- Closes the top of a pipette's thumb button and is the face that the thumb presses. Its colour shows the volume range.
- Button, heights from its top rim: outside 23.5 mm; recess 19.46 mm across with a floor 1.9 mm down.
- In the recess wall a groove, 20.26 mm across, from 0.8 to 1.3 mm down, with sloped sides.
- A 5.8 mm boss at the centre stands 1.8 mm above the rim.
- Thumb load 30 N, a thousand times a day, in gloves.
- It is fitted by thumb, without tools, and mustn't come off in use.
- Wiped with 70% ethanol.
- 50,000 a year, in the range's colour.

Thumb comfort asks for a smooth dome, so the cap is 3.8 mm high with a well-rounded edge, flush with the button's 23.5 mm. Acetal is springy, wears well and can be coloured through. The top is 1.6 mm thick, which leaves 0.4 mm over the button's boss.

A 19.4 mm skirt, 1.8 mm long, centres the cap in the recess. The catch is the hard part. A bead all round would have to stretch the whole button and would need, by my estimate, about 1 kN. So the bead stands only as two opposite barbs, 3 mm wide. That takes less force, but with barbs 0.4 mm high still too much for a thumb. They would reach 0.37 mm behind the edge of the groove, and skirt and button can't spring oval: at right angles to the barbs the skirt has 0.03 mm of room, and an oval would need about 0.34 mm. They give only near the barbs, by my estimate 1 mm for each 300 N on a barb, so the two would need about 2 x 300 x 0.37 = 220 N. So the barbs stand only 0.15 mm proud of the skirt, with a catching slope of 45°. They reach 0.12 mm behind the edge and need at most about 2 x 300 x 0.12 = 72 N to press in, and more to pull out, as their lead-in is gentler than the catching slope. Both are still to be tested.

Two slides in the mould form the skirt, one barb each.

CAD program (build123d, mm):

```python
"""Button cap."""

from build123d import *

BUTTON_D = 23.5
CAP_H = 3.8
CAP_SKIRT, CAP_SKIRT_L, BEAD, BARB_W = 19.4, 1.8, 0.15, 3  # a higher bead can't be pressed in by thumb


def outline(*corners, plane=Plane.XZ):
    """A sketch through corners (u, v), or (u, v, radius) where it is rounded."""
    with BuildSketch(plane) as sketch:
        Polygon(*[c[:2] for c in corners], align=None)
        for u, v, radius in (c for c in corners if len(c) > 2):
            fillet(sketch.vertices().sort_by_distance((u, v, 0))[0], radius)
    return sketch.sketch


r, skirt, wall = BUTTON_D / 2, CAP_SKIRT / 2, 1.6
with BuildPart() as cap:
    revolve(outline((0, CAP_H), (8.8, CAP_H, 4), (r, 0.8, 1), (r, 0), (skirt, 0), (skirt, -0.4), (skirt + BEAD, -0.4 - BEAD), (skirt + BEAD, -1.1),
                    (skirt - 0.1, -CAP_SKIRT_L), (skirt - 1, -CAP_SKIRT_L), (skirt - 1.1, CAP_H - wall, 2), (0, CAP_H - wall)))
    with BuildSketch():  # the bead stands only as two barbs, which take less force to press in than a full ring
        Circle(r)
        Circle(skirt, mode=Mode.SUBTRACT)
        Rectangle(BARB_W, BUTTON_D, mode=Mode.SUBTRACT)
    extrude(amount=-CAP_SKIRT_L, mode=Mode.SUBTRACT)

result = cap.part
```
